A small wind turbine's head swings endlessly on this fixed upright, and its wires run down inside. Heights are in mm above the lower joint face.

- Pole flange: 105 across, four M12 screws on an 80 circle, reaching 12 above the face. The face is also the earth path.
- Two yaw bearings, 40 × 68 × 15, stacked from 40 to 70. They are already pressed into the head; the upright must slide in from below by hand, then lock.
- Lip seal for a 48 shaft, touching at 32.
- Slip-ring sleeve: bore 24.15, 13 deep, from 101 upward, 34 outside. It is fitted first.
- Three leads, 5.5 thick, through an M20 × 1.5 cable gland, 24 across flats. The gland hangs 26 below its seat and must stay above the joint face.
- Storm: 430 N sideways at 132. Head: 10 kg.
- Spray and frost below the seal.
- Yearly need: 20,000.

Everything has to enter from below, so the diameters fall toward the top: a 48 mm neck for the seal, a 39.98 mm journal, a 27 mm post and a 24 mm spigot for the sleeve. The 34 mm slip rings pass through the bearings, and the journal's 0.02 mm of play lets it slide by hand. A small taper at the neck's top spares the seal's lip.

The bearings rest on the neck's shoulder at 40 mm. A circlip groove at 70 mm locks them.

The gland screws in 33 mm up, inside a 38 mm room that leaves 5 mm round its corners for a socket. This thins the neck to 5 mm. At its foot the storm gives 430 × 0.12 = 52 N m; over 6,590 mm³ that is 8 MPa.

I upset forge it in S355, then turn it and grind journal and seal track. Cut from 105 mm bar, over three quarters would become chips.

Bare S355 would rust in the spray, so flange and gland room are painted, and the neck up to 29 mm, just short of the seal. The threads are masked. So is the joint face, which stays bare for the earth, and the seal track is greased.

The model, in FreeCAD:

```python
"""Yaw spindle. Z runs up from a point 132 above the lower joint face."""

import math
import FreeCAD as App
import Part
from FreeCAD import Vector

FIRST_SCREW = 45  # the flange's screws stand astride the centre lines
EDGE = 0.5  # chamfer on turned edges
LEAD_ANGLE = 30
TOOL_R = 0.4  # what a finishing tool leaves in a corner
GRIND_RELIEF = (0.3, 2.5, 15, 0.6)  # DIN 509 E: depth, length, ramp angle, corner
FLANGE_SCREW = (12, 20, 18, 7, 8)  # DIN 7984: thread, length, head, its height, key
FLANGE_Z = -132  # the joint between the flanges
FLANGE_D = 105
FLANGE_PCD = 80
FLANGE_SCREWS = 4
FLANGE_THREAD = FLANGE_SCREW[0]
SPINDLE_FLANGE_T = 12
NECK_D, NECK_BLEND, NECK_LEAD = 48, 2, (0.6, 1.6)  # the lead-in saves the seal's lip
YAW_BEARING = (40, 49, 68, 15, 59, 1)  # ISO 15, 6008-2RZ/C3, in M7: bore, inner ring, outside, width, seal, corner
JOURNAL_D = YAW_BEARING[0] - 0.02  # g6: the greased spindle slides through the inner rings by hand
YAW_BEARING_Z = (-92, -77)
YAW_SHOULDER_Z = YAW_BEARING_Z[1] + YAW_BEARING[3]
SPINDLE_CLIP = (37.5, 46.3, 1.75)  # DIN 471 40: groove, outside, thickness
GROOVE_PLAY = 0.1
JOURNAL_TOP, POST_D = -56, 27
SPIGOT_D = 24
SPIGOT_Z = -31
SPIGOT_H = 13
WIRE_BORE, GLAND_ROOM_D, GLAND_Z = 18.5, 38, -99
GLAND_THREAD = 20
GLAND_TAP = 12
WIRE_MOUTH_D = 19.8  # a 60 degree centre, which also spares the leads


def tan(degrees):
    return math.tan(math.radians(degrees))


def turned(points):
    """Revolves an outline of (radius, z) or (radius, z, corner radius) about Z; rounded corners are square ones."""
    places = [Vector(p[0], 0, p[1]) for p in points]
    corners = []
    for i, place in enumerate(places):
        if len(points[i]) > 2:
            radius = points[i][2]
            before = (places[i - 1] - place).normalize() * radius
            after = (places[(i + 1) % len(places)] - place).normalize() * radius
            middle = place + (before + after) * (1 - math.sqrt(0.5))
            corners.append((place + before, middle, place + after))
        else:
            corners.append((place,))
    edges = []
    for i, corner in enumerate(corners):
        if len(corner) == 3:
            edges.append(Part.Arc(*corner).toShape())
        edges.append(Part.LineSegment(corner[-1], corners[(i + 1) % len(corners)][0]).toShape())
    return Part.Face(Part.Wire(edges)).revolve(Vector(0, 0, 0), Vector(0, 0, 1), 360)


def relief(size, r, z, way=1):
    """The outline of an undercut in a round of radius r, running along way into its shoulder at z."""
    depth, length, angle, corner = size
    return [(r, z - way * length), (r - depth, z - way * (length - depth / tan(angle))), (r - depth, z, corner)]


flange, neck, journal, post, spigot = FLANGE_D / 2, NECK_D / 2, JOURNAL_D / 2, POST_D / 2, SPIGOT_D / 2
flange_top, neck_top, top = FLANGE_Z + SPINDLE_FLANGE_T, YAW_BEARING_Z[0], SPIGOT_Z + SPIGOT_H
room, bore, mouth = GLAND_ROOM_D / 2, WIRE_BORE / 2, WIRE_MOUTH_D / 2

# Paint: flange, gland room, and neck up to z = -103; joint face, threads and all above stay bare
part = turned([(0, FLANGE_Z), (flange - EDGE, FLANGE_Z), (flange, FLANGE_Z + EDGE), (flange, flange_top - EDGE), (flange - EDGE, flange_top),
               (neck, flange_top, NECK_BLEND), (neck, neck_top - NECK_LEAD[1]), (neck - NECK_LEAD[0], neck_top),
               *relief(GRIND_RELIEF, journal, neck_top, -1)[::-1],
               (journal, JOURNAL_TOP - 2 * EDGE), (journal - EDGE, JOURNAL_TOP), (post, JOURNAL_TOP, 1), (post, SPIGOT_Z),
               (spigot, SPIGOT_Z, TOOL_R), (spigot, top - 2 * EDGE), (spigot - EDGE, top), (0, top)])

# DIN 471 groove
groove_w = SPINDLE_CLIP[2] + GROOVE_PLAY
groove_base = Vector(0, 0, YAW_SHOULDER_Z)
groove = Part.makeCylinder(journal + 1, groove_w, groove_base).cut(
    Part.makeCylinder(SPINDLE_CLIP[0] / 2, groove_w, groove_base))
part = part.cut(groove)

part = part.cut(turned([
    (0, FLANGE_Z), (room + EDGE, FLANGE_Z), (room, FLANGE_Z + EDGE), (room, GLAND_Z, 2 * TOOL_R), (GLAND_THREAD / 2, GLAND_Z),
    (GLAND_THREAD / 2, GLAND_Z + GLAND_TAP), (bore, GLAND_Z + GLAND_TAP), (bore, top - (mouth - bore) / tan(LEAD_ANGLE)), (mouth, top), (0, top)]))

for i in range(FLANGE_SCREWS):
    angle = math.radians(FIRST_SCREW + i * 360 / FLANGE_SCREWS)
    place = Vector(FLANGE_PCD / 2 * math.cos(angle), FLANGE_PCD / 2 * math.sin(angle), FLANGE_Z)
    part = part.cut(Part.makeCylinder(FLANGE_THREAD / 2, SPINDLE_FLANGE_T, place))

result = part.removeSplitter()
Part.show(result)
```
